Please design the lower eye of the link that drives the beam of our manual shear. A link sits at each end of the machine, so 600 eyes are needed a year.

The eye houses a bronze bush, 24.04 mm outside and 30 mm long, that is pressed in and turns on a 20 mm pin. The bush has its oil hole 10 mm from the end next to the crank. Between the pin's collar and its shim there is 30.5 mm. The link's bar is 10 mm thick and 25 wide. It meets the eye's outside from 3 to 13 mm from the same end, and runs to the upper eye 215 mm away. Seen along the pin, the oil hole is turned 65° from the bar, toward the front of the machine. A boss on the crank leaves a radius of 33 mm free round the pin.

At worst the link carries 3,932 N, when somebody hauls on the locked lever. The operator oils the joint weekly with a can, and there's dust about.

A plain ring is all the bush needs, turned from S355 tube, which welds well to the link's bar. It is 34 mm outside and 30 mm long, as long as the bush, which leaves 0.5 mm of float on the pin.

The bore is 24 mm, so the bush goes in with 0.04 mm of press. Welding on one side would pull a finished bore out of round, so it is bored to size once the link is welded.

The wall is 5 mm. Its weakest place is at the oil hole, where about 120 mm2 is left; half the load there gives 1,966 / 120 = 16 N/mm2.

The oil hole is 4 mm wide and lies 10 mm from one end, over the hole in the bush. An open cup outside it would catch dust too, and the next oil would wash that into the bush. So the hole widens to a seat 6 mm across and 4 mm deep for a drive-in ball oiler, whose sprung ball keeps the hole shut until the can's spout pushes it in. The oiler is 6 mm long and stands 2 mm proud, so it reaches 19 mm from the pin's middle, where 33 mm is free. Its seat is reamed after welding, and the oiler is driven in once the link is painted. The operator must still wipe the ball before oiling, or the spout pushes in the dust that lies on it.

The oiler lies beside the bar, so the eye must be welded on with its oil hole turned 65° from the bar's middle line. Even there, only 2.2 mm is left between the oiler's seat and the bar's edge, too little for a fillet weld; a cup 10 mm across would leave 0.8 mm. That edge must stay bare; the welds run along the bar's two flat faces and its other edge. The rims are chamfered 1 mm, which helps the bush to start straight.

The model, in CadQuery:

```python
"""Crank eye."""

import cadquery as cq

EDGE = 1
OIL_D = 4
OILER_D, OILER_SEAT = 6, 4  # seat of the drive-in ball oiler: width and depth
EYE_D = 34
EYE_BORE = 24
CRANK_EYE_L = 30
EYE_OIL = 10


def round_tube(d, bore, length):
    return cq.Workplane("XY").circle(d / 2).circle(bore / 2).extrude(length)


def oiled_sleeve(d, bore, length, oil_at, edge):
    """A turned sleeve along z with an oil hole toward +y."""
    sleeve = round_tube(d, bore, length).edges("%CIRCLE").chamfer(edge)
    oil_hole = cq.Workplane("ZX", origin=(0, 0, oil_at)).circle(OIL_D / 2).extrude(d)
    return sleeve.cut(oil_hole)


d = EYE_D
bore = EYE_BORE
length = CRANK_EYE_L
oil_at = EYE_OIL

result = (
    oiled_sleeve(d, bore, length, oil_at, EDGE)
    .copyWorkplane(cq.Workplane("ZX", origin=(0, d / 2, oil_at)))
    .pushPoints([(0, 0)])
    .cboreHole(OIL_D, OILER_D, OILER_SEAT, depth=d / 2)
)
```
